A rubber skirt keeps water in beside a spinning floor brush. It needs something firm to be screwed to, under the brush deck's steel plate.

Positions are from the brush's axis: x to the right, y forward. Heights are below the plate's underside.

- The skirt's inner face runs from (216, -232) to (270, -161), then straight forward to (270, 170).
- Skirt 4 mm thick, clamped from outside by a 2 mm strap with M4 × 10 screws.
- Screws 45 mm down: at y = -140, -107, -76, -17, 71, 128 and 160 on the straight run, and one at (232, -211).
- A splash ring of 261 mm outer radius stands inside.
- The skirt is changed when worn, so the threads must last.
- Constant wetting with detergent; knocks from kerbs and shelving.
- 300 a year.

The skirt's line is given, so the rail is a strip that follows it: S235, laser-cut, bent once by 37 degrees, tapped, welded under the deck plate and coated with it.

The thickness comes from the screws and the ring. A 10 mm screw passes 6 mm of strap and rubber, which leaves 4 mm, so a 4 mm rail uses all of it and no tip stands out behind. At the brush's side 5 mm then remain to the splash ring.

The rail is 57 mm high. It ends 12 mm below the screws, which backs the rubber round them, and leaves the skirt's lower part free to bend over the floor. The bend has an outer radius of 16 mm, which the rubber can follow without a crease.

CAD program (FreeCAD, mm):

```python
"""Right skirt rail. The origin is on the floor under the brush's axis, z is up, and the deck plate's underside is at z = 105."""

from math import atan2, tan
import FreeCAD as App
import Part
from FreeCAD import Vector

PLATE_T = 5
DECK_Z = 110
SKIRT_LINE = ((216, -232), (270, -161, 16), (270, 170))
SKIRT_RAIL_T = 4
SKIRT_SCREWS = (-140, -107, -76, -17, 71, 128, 160)
RAIL_Z = 48

(x0, y0), (x1, y1, bend_r), (x2, y2) = SKIRT_LINE
OUT = Vector(1, 0, 0)
slant = Vector(y1 - y0, x0 - x1, 0).normalize()
turn = atan2(x1 - x0, y1 - y0)
bend_centre = Vector(x1 - bend_r, y1 + bend_r * tan(turn / 2), RAIL_Z)


def trace(inset):
    """Points along the skirt line, moved to its left by inset: start, three points of the bend, end."""
    radius = bend_r - inset
    return [
        Vector(x0, y0, RAIL_Z) - slant * inset,
        bend_centre + slant * radius,
        bend_centre + (slant + OUT).normalize() * radius,
        bend_centre + OUT * radius,
        Vector(x2 - inset, y2, RAIL_Z),
    ]


def band(start, end):
    """The strip between start and end to the left of the skirt line: the section of bent sheet."""
    one, other = trace(start), trace(end)
    edges = [
        Part.LineSegment(one[0], one[1]),
        Part.Arc(one[1], one[2], one[3]),
        Part.LineSegment(one[3], one[4]),
        Part.LineSegment(one[4], other[4]),
        Part.LineSegment(other[4], other[3]),
        Part.Arc(other[3], other[2], other[1]),
        Part.LineSegment(other[1], other[0]),
        Part.LineSegment(other[0], one[0]),
    ]
    return Part.Face(Part.Wire([e.toShape() for e in edges]))


def holes(places, diameter, deep):
    """Drills that start 1 mm outside each place and go deep into the part."""
    return [Part.makeCylinder(diameter / 2, deep + 1, point + normal, normal * -1) for point, normal in places]


def skirt_spots():
    spots = [(Vector(x1, y, 60), OUT) for y in SKIRT_SCREWS]
    spots.append((Vector(x0 * 0.7 + x1 * 0.3, y0 * 0.7 + y1 * 0.3, 60), slant))
    return spots


rail = band(0, SKIRT_RAIL_T).extrude(Vector(0, 0, DECK_Z - PLATE_T - RAIL_Z))
rail = rail.cut(holes(skirt_spots(), 4, 5))

result = rail
Part.show(result)
```
